In our circuit breaker a latch holds the main shaft closed. The latch turns on a 12 mm steel stud that stands out on one side of a 4 mm mild steel partition. The stud passes through a 12 mm hole and has a 20 mm collar against the partition on the latch side. The latch pushes sideways on the stud with 2.4 kN, 17 mm from that face. That moment would work the thin plate around the hole, over 10,000 operations.

Design a piece that keeps the plate from flexing. Take the stud's axis as datum. Behind the partition 15 mm of depth is free. Within 30 mm of the axis there is just one other hole, which is filled and may be covered. The stud can be made longer to suit you. The whole frame is welded and powder coated. We need 1,000 a year.

The stud brings 2.4 kN x 17 mm = 41 N m into a 4 mm plate. Spread round the 20 mm collar, that is a line load of 41,000/(π x 10²) = 130 N/mm. Round a circle of 50 mm it drops to 41,000/(π x 25²) = 21 N/mm. So I put a 50 mm disc on the back, which stays 5 mm short of the next open hole.

It is 6 mm thick, well inside the 15 mm of free depth. With the partition it gives the stud 10 mm of seat instead of 4. The 12.2 mm hole slips over the stud, and the disc is welded to both stud and partition.

Mild steel S235 welds readily to the frame and takes the same powder. A plain ring is cut by laser from plate without a tool, and tumbling takes off the burr.

The part in CadQuery (millimetres):

```python
"""Doubler."""

import cadquery as cq

PIN_D = 12
DOUBLER_D = 50
DOUBLER_T = 6

# Spreads the holding latch stud's moment over the partition.
result = (
    cq.Workplane("XY")
    .circle(DOUBLER_D / 2)
    .circle((PIN_D + 0.2) / 2)
    .extrude(DOUBLER_T)
)
```
